This part holds down the battery pack inside a robotic mower's sealed chassis.

- Pack: 134 × 70 × 22 mm, 430 g, lying flat in a frame of ribs that already keeps it from sliding.
- Two plastic posts, one at each end of the pack, 152 mm apart. Their tops are level, 2 mm above the pack, and cored for 3.9 mm screws.
- Two foam cushions, 24 × 18 × 3 mm, lie between this part and the pack, 48 mm either side of the middle.
- Worst load: a parcel lands upside down with 20 g, and the pack pushes up with 84 N.
- The workshop takes it off to change the battery.
- Dry, with some condensation.
- Quantity: 20,000 a year.

The ribs stop sliding, so only the upward push counts. It enters at the two cushions, 42 N each, 28 mm inside the screws: 42 × 28 = 1,180 N mm.

A flat strip of steel, 20 mm wide and 1.5 mm thick, has a section modulus of 7.5 mm³ and sees 157 MPa. Mild sheet usually yields above 200. At 1 mm thickness it would see 353 MPa and stay bent.

Because the posts end 2 mm above the pack, the strip needs no bends: it lies across them and squeezes the 3 mm cushions to 2. One stroke of a die cuts outline and holes.

It is 168 mm long, so 8 mm remain beyond each hole's centre. The holes are 4.5 mm, to forgive the posts' spacing. Zinc is enough against condensation, and corners of 4 mm radius spare leads and fingers.

The part in CadQuery (millimetres):

```python
"""Battery strap."""

import cadquery as cq

STRAP_X = 76
STRAP_W = 20
STRAP_T = 1.5
STRAP_END = 8
STRAP_HOLE = 4.5


def both(places):
    """Places on the right side, and their twins on the left."""
    return [(side * p[0], *p[1:]) for p in places for side in (1, -1)]


result = (
    cq.Workplane("XY")
    .rect(2 * (STRAP_X + STRAP_END), STRAP_W)
    .extrude(STRAP_T)
    .edges("|Z")
    .fillet(4)
    .faces(">Z")
    .workplane(origin=(0, 0, STRAP_T))
    .pushPoints(both([(STRAP_X, 0)]))
    .hole(STRAP_HOLE)
)
```
